The wheel arm of a small indoor robot swings 6.5° each way on this pin, all day, close to a wet-mopped floor.
- The pin passes two cheeks with 10 mm holes; the clevis is 36.0 mm over its outer faces.
- Between the cheeks it runs in two sintered bronze bushes of 10 mm bore, whose middles are 15.4 mm apart. The cheeks' middles are 32.6 mm apart.
- Worst load: a sideways shove on the robot makes the arm tilt on the pin with 38 N m.
- A battery tray stands 6.8 mm beyond the inboard cheek. The outboard side is free.
- A mechanic must be able to take the pin out on site and use it again.
- Quantity: 400 a year.

With only 6.8 mm on the inboard side, the pin has to go in and come out outboard. It therefore has its 14 mm head there, and a groove for a standard E-clip at the inner end. The end stands 4.7 mm past the cheek, which leaves 2 mm to the tray.

The shank is 9.95 mm, to turn freely in the bushes. The tilting moment makes each cheek push with 38 N m / 32.6 mm = 1,170 N, 8.6 mm from the bush's middle. That is 10 N m, or 104 MPa in bending, which stainless 303 bears without hardening. It also needs no plating, which would alter the running fit.

Head to groove is 36.6 mm, so 0.6 mm of end play remains and the clip never pinches the cheeks. The pin is turned from bar in one set-up and parted off; a 0.8 mm chamfer leads it through the bushes.

The model, in FreeCAD:

```python
"""Pivot pin."""

import FreeCAD as App
import Part
from FreeCAD import Vector

ARM_W = 25.4
PIVOT_D = 10
BUSH_FLANGE = (16, 1.5)
CLEVIS_T = 3.42
CLEVIS_GAP = ARM_W + 2 * BUSH_FLANGE[1] + 0.8
CLEVIS_W = CLEVIS_GAP + 2 * CLEVIS_T
PIN_D, PIN_HEAD, PIN_GRIP = PIVOT_D - 0.05, (14, 2.5), CLEVIS_W + 0.6
PIN_GROOVE, PIN_END = (8, 1.1), 3

length = PIN_GRIP + PIN_GROOVE[1] + PIN_END
pin = Part.makeCylinder(PIN_D / 2, length)
pin = pin.makeChamfer(0.8, [e for e in pin.Edges if e.CenterOfMass.z > length - 0.01])
head = Part.makeCylinder(PIN_HEAD[0] / 2, PIN_HEAD[1], Vector(0, 0, -PIN_HEAD[1]))
pin = pin.fuse(head).removeSplitter()

# DIN 6799 groove
base = Vector(0, 0, PIN_GRIP)
groove = Part.makeCylinder(PIN_D, PIN_GROOVE[1], base)
groove = groove.cut(Part.makeCylinder(PIN_GROOVE[0] / 2, PIN_GROOVE[1], base))
pin = pin.cut(groove)

result = pin
Part.show(result)
```
